On the lid of a culture vessel, this piece carries the stirrer's 8 mm shaft, its seal and the removable motor; it is steam sterilised at 121 °C, and 160 are made a year. Heights count from the vessel's rim: the 12 mm thick lid has an M22 x 1.5 thread with an O-ring recess 25.5 mm wide at its top, two 8 x 16 x 5 mm bearings sit on the shaft at 35 to 40 and 78 to 83 mm with a spacer between, a 5 mm high lip seal of 16 mm goes above them, and a mechanical seal's 13.6 mm ceramic seat, in a rubber cup for a 16 mm bore, enters from below up to 6 mm. The motor's holder has a 20 mm bore, stands at 85 mm and locks with a screw whose 2.5 mm dog points inward at 91 mm, against 0.95 N m of peak torque. Neighbouring fittings leave a 38 mm circle free, and the lower stirrer blades hang 160 mm below the lower bearing, at up to 1500 rpm.

With the blades 160 mm below bearings only 43 mm apart, any tilt between the bearings grows about fourfold at the tip. Both seats therefore share one straight 16 mm bore, open at the top and ground in one pass. Without an undercut, the rounded corner that the wheel leaves can hold the lower bearing off its shoulder at 35 mm. A groove of 16.4 mm diameter from 35 to 36 mm lets the wheel run out; 4 mm of the seat remain. The column is turned from 316, which stands steam and broth, and passivated.

A 30 mm flange with 27 mm flats tightens the thread and covers the O-ring. Below, a shoulder backs the ceramic seat through its rubber cup and overlaps it by (13.6 − 10) / 2 = 1.8 mm. A 2.5 mm cross hole at 15 mm lets out whatever passes the seal, so a leak is seen before it reaches the bearings. An inner groove at 83 mm holds a retaining ring over the upper bearing.

The 24 mm body steps down to a 19.95 mm neck, where the motor's holder sits. Six 2.7 mm holes at 91 mm take the dog in any of six positions. Peak torque presses it, at the wall's mean radius, with 950 / 8.8 = 108 N, or 27 MPa on the 1.6 mm wall. With the holder off, the holes drain water standing on the lip seal, all but the last 0.75 mm; the holder covers them while it is on.

The part in CadQuery (millimetres):

```python
"""Column."""

import cadquery as cq

LID_T = 12
SEAL_FLOOR = 6
COLUMN_THROAT = 10
WEEP_D, WEEP_Z = 2.5, 15  # what passes the seal runs out on the lid, where it is seen
BEARING_D = 16
BEARING_W = 5
BEARING_Z = (35, 78)
COLUMN_D, COLUMN_THREAD, COLUMN_NECK, COLUMN_SEAT_Z, COLUMN_TOP, COLUMN_FLATS = 24, 22, 20, 85, 105, 27
LANTERN_SCREW_Z = 91
MOTOR_TURN = 22
NECK_HOLES = 6
NECK_HOLE_D = 2.7
COLUMN_RELIEF = (19.6, LID_T - 3, LID_T)
COLUMN_OUT = [(COLUMN_THREAD - 2, 1), (COLUMN_THREAD, 2), (COLUMN_THREAD, LID_T), (30, LID_T), (30, LID_T + 6), (COLUMN_D, LID_T + 6), (COLUMN_D, COLUMN_SEAT_Z),
              (COLUMN_NECK - 0.05, COLUMN_SEAT_Z), (COLUMN_NECK - 0.05, COLUMN_TOP - 0.8), (COLUMN_NECK - 1.65, COLUMN_TOP)]
COLUMN_GROOVE = (16.8, BEARING_Z[1] + BEARING_W, BEARING_Z[1] + BEARING_W + 1)
COLUMN_UNDERCUT = (BEARING_D + 0.4, BEARING_Z[0], BEARING_Z[0] + 1)  # the grinding wheel runs out here, so that the lower bearing meets its shoulder
NECK_GROOVE = (COLUMN_NECK - 0.8, LANTERN_SCREW_Z - 2.1, LANTERN_SCREW_Z + 2.1)
COLUMN_IN = [(BEARING_D + 0.6, 1), (BEARING_D, 1.3), (BEARING_D, SEAL_FLOOR), (COLUMN_THROAT, SEAL_FLOOR), (COLUMN_THROAT, 19.4), (13.5, 20), (13.5, BEARING_Z[0]),
             (BEARING_D, BEARING_Z[0]), (BEARING_D, COLUMN_TOP - 0.5), (BEARING_D + 1, COLUMN_TOP)]
SIDES = (-1, 1)

column = (
    cq.Workplane("XZ")
    .polyline([(d / 2, z) for d, z in COLUMN_OUT + COLUMN_IN[::-1]])
    .close()
    .revolve(360, (0, 0, 0), (0, 1, 0))
)

for d, z0, z1 in (COLUMN_RELIEF, NECK_GROOVE):
    column = column.cut(cq.Workplane("XY", origin=(0, 0, z0)).circle(d / 2 + 10).circle(d / 2).extrude(z1 - z0))
for d, z0, z1 in (COLUMN_GROOVE, COLUMN_UNDERCUT):
    column = column.cut(cq.Workplane("XY", origin=(0, 0, z0)).circle(d / 2).extrude(z1 - z0))

flats = (
    cq.Workplane("XY", origin=(0, 0, LID_T))
    .pushPoints([(s * (COLUMN_FLATS / 2 + 5), 0) for s in SIDES])
    .rect(10, 40)
    .extrude(6)
)
weep = cq.Workplane("YZ", origin=(0, 0, WEEP_Z)).circle(WEEP_D / 2).extrude(COLUMN_FLATS, both=True)
column = column.cut(flats).cut(weep)

neck_hole = cq.Workplane("YZ", origin=(0, 0, LANTERN_SCREW_Z)).circle(NECK_HOLE_D / 2).extrude(COLUMN_NECK)
for k in range(NECK_HOLES):
    column = column.cut(neck_hole.rotate((0, 0, 0), (0, 0, 1), MOTOR_TURN + k * 360 / NECK_HOLES))

result = column
```
